Two welded polystyrene panels form the lower sample chamber of a centrifugal filter. This part completes the filter round them and reinforces their seams.

Heights are from the pair's underside:
- body: oval, 8.9 × 7.5, to 16.9; flat backs lean out from 3.2 to 4.1 off the axis
- head: 7.7 round, to 18.9, with flats 7 apart below 18.1
- drain holes through the backs, from 4.0; keep them open
- bore: 5.8, open at the top
- contents: 20, 100, 200 and 300 µl at 2.6, 7.4, 12.6 and 17.5; 335 at the top

The filter stands either way up on ribs reaching in to 6.8 across, in a bore of 9.45 widening to 9.6. The tube's rim is 23.1 above the ribs; leave 5 mm to grip.

A plug 2.3 long, 7.65 at its nose, closes the mouth above 500 µl. Marks run to 400 µl.

Inside pressure reaches 2.3 MPa, and 180 N presses on the ribs. Yearly need: 500,000.

Reinforcing the seams means fusing to them, so this is clear medical polystyrene, like the panels, injection moulded round the welded pair on a core pin.

Over each seam runs a strip 0.7 thick at its middle. With the panel's 0.85 that makes 1.55, and the mean tension is 2.3 × 5.8 / (2 × 1.55) = 4.3 MPa. Windows between the strips leave the backs and drain holes open. Below the pair lies a round foot, 8.9 across and 0.6 thick, which rests on the ribs.

Above the pair the 5.8 bore widens into a 7.5 collar, so 500 µl fits below the plug at a total length of 29.5. The collar is 9.3 outside, which still enters the 9.45 seat upside down. A ring recess of 7.56 catches the plug's nose; at 0.03 deep it strips off the pin.

The marks are 0.1 deep, in pairs either side of the parting line, so they have no undercut.

The model, in CadQuery:

```python
"""Jacket. Heights count from the underside of its foot, 0.6 below the pair's underside."""

import cadquery as cq
from math import asin, cos, radians, sin, sqrt, tan

LEAD_IN, FLARE = 1, 0.2  # bell mouth of the collar
EDGE_R, BLEND, DRAFT = 0.3, 0.5, 1
PLUG_H = 2.3
NOSE_R = 0.5
INSERT_L, COLLAR_D, COLLAR_H, COLLAR_BORE = 29.5, 9.3, 4.8, 7.5
RECESS_D = 7.56  # ring recess that the small plug's nose snaps into
NECK_D, NECK_BORE, SLEEVE_Z = 8.9, 5.8, 17.5
STRIP_W, FOOT_H = 6, 1.4
FOOT_T = 0.6  # under the panels
TICKS = (3.2, 8, 13.2, 18.1, 22)
TICK_L, TICK_GAP, TICK_W, TICK_DEPTH = 1.4, 0.9, 0.2, 0.1
LEAN = 3
SLOT_W = 2.2
DISH_H = 0.8
PANEL_D, PANEL_TOP, PANEL_WALL = 7.5, 19.5, 1.5  # the wall is what remains behind the grooves
KEY_D, KEY_W, KEY_FLANGE = 7.7, 7, 0.8  # round head with two flats under its flange, which keys into the jacket
MEMBRANE_T = 0.2
LIP_T = 0.15
GROOVE_DEPTH = 0.25
SLOPE, TAPER = tan(radians(LEAN)), tan(radians(DRAFT))


def make_cartridge():
    """The outside of the two paired panels: oval, so that their backs fill the jacket's windows, and round in its sleeve."""
    back = SLOT_W / 2 + (LIP_T + MEMBRANE_T + GROOVE_DEPTH + PANEL_WALL) / cos(radians(LEAN))  # at z = 0
    top = back + PANEL_TOP * SLOPE
    backs = (
        cq.Workplane("XZ")
        .polyline([(-back, 0), (back, 0), (top, PANEL_TOP), (-top, PANEL_TOP)])
        .close()
        .extrude(NECK_D, both=True)
    )
    panels = (
        cq.Workplane("XY", origin=(0, 0, FOOT_T))
        .ellipse(NECK_D / 2, PANEL_D / 2)
        .extrude(SLEEVE_Z - FOOT_T)
        .faces("<Z").edges().fillet(DISH_H)
        .intersect(backs)
    )
    flats = cq.Workplane("XY", origin=(0, 0, SLEEVE_Z)).rect(KEY_W, NECK_D).extrude(PANEL_TOP - SLEEVE_Z)
    key = (
        cq.Workplane("XY", origin=(0, 0, SLEEVE_Z))
        .circle(KEY_D / 2)
        .extrude(PANEL_TOP - SLEEVE_Z)
        .intersect(flats)
    )
    flange = cq.Workplane("XY", origin=(0, 0, PANEL_TOP - KEY_FLANGE)).circle(KEY_D / 2).extrude(KEY_FLANGE)
    return panels.union(key).union(flange)


def make_mouth():
    """The room in the jacket above the panels: neck bore, funnel, ring recess and bell mouth."""
    r, step, land, nose = COLLAR_BORE / 2, INSERT_L - COLLAR_H, INSERT_L - LEAD_IN, INSERT_L - PLUG_H + NOSE_R
    bell_r = (FLARE**2 + LEAD_IN**2) / (2 * FLARE)
    half = asin(LEAD_IN / bell_r) / 2
    return (
        cq.Workplane("XZ")
        .polyline([(r + FLARE, INSERT_L), (0, INSERT_L), (0, PANEL_TOP), (NECK_BORE / 2, PANEL_TOP),
                   (NECK_BORE / 2 + (step - PANEL_TOP) * TAPER, step - EDGE_R), (r - PLUG_H * TAPER, step + EDGE_R),
                   (r, nose - 2 * BLEND), (RECESS_D / 2, nose - EDGE_R), (RECESS_D / 2, nose + EDGE_R), (r, land)])
        .threePointArc((r + bell_r * (1 - cos(half)), land + bell_r * sin(half)), (r + FLARE, INSERT_L))
        .close()
        .revolve(360, (0, 0, 0), (0, 1, 0))
        .edges("%CIRCLE")
        .filter(lambda e: abs(e.Center().z - step) < BLEND)
        .fillet(BLEND)
    )


r, step = NECK_D / 2, INSERT_L - COLLAR_H
jacket = (
    cq.Workplane("XZ")
    .polyline([(0, 0), (r, 0), (r, step - BLEND), (COLLAR_D / 2, step), (COLLAR_D / 2, INSERT_L), (0, INSERT_L)])
    .close()
    .revolve(360, (0, 0, 0), (0, 1, 0))
    .faces(">Z").edges().fillet(EDGE_R / 2)
)

# Windows over the panels leave two tapering strips and a round foot that sheds the filtrate
windows = (
    cq.Workplane("XZ")
    .polyline([(COLLAR_D / 2, FOOT_H), (COLLAR_D / 2, SLEEVE_Z), (STRIP_W / 2, SLEEVE_Z),
               (STRIP_W / 2 - (SLEEVE_Z - FOOT_H) * SLOPE, FOOT_H + EDGE_R)])
    .close()
    .extrude(NECK_D, both=True)
    .mirror("YZ", union=True)
)
jacket = jacket.cut(windows).cut(make_cartridge()).cut(make_mouth())

x0, x1 = TICK_GAP / 2, TICK_GAP / 2 + TICK_L
tick = (
    cq.Workplane("XY")
    .polyline([(x0, -NECK_D), (x1, -NECK_D), (x1, -sqrt(r**2 - x1**2)), (x0, TICK_DEPTH - r)])
    .close()
    .extrude(TICK_W / 2, both=True)
    .mirror("YZ", union=True)
)
for z in TICKS:
    jacket = jacket.cut(tick.translate((0, 0, z)))

result = jacket
```
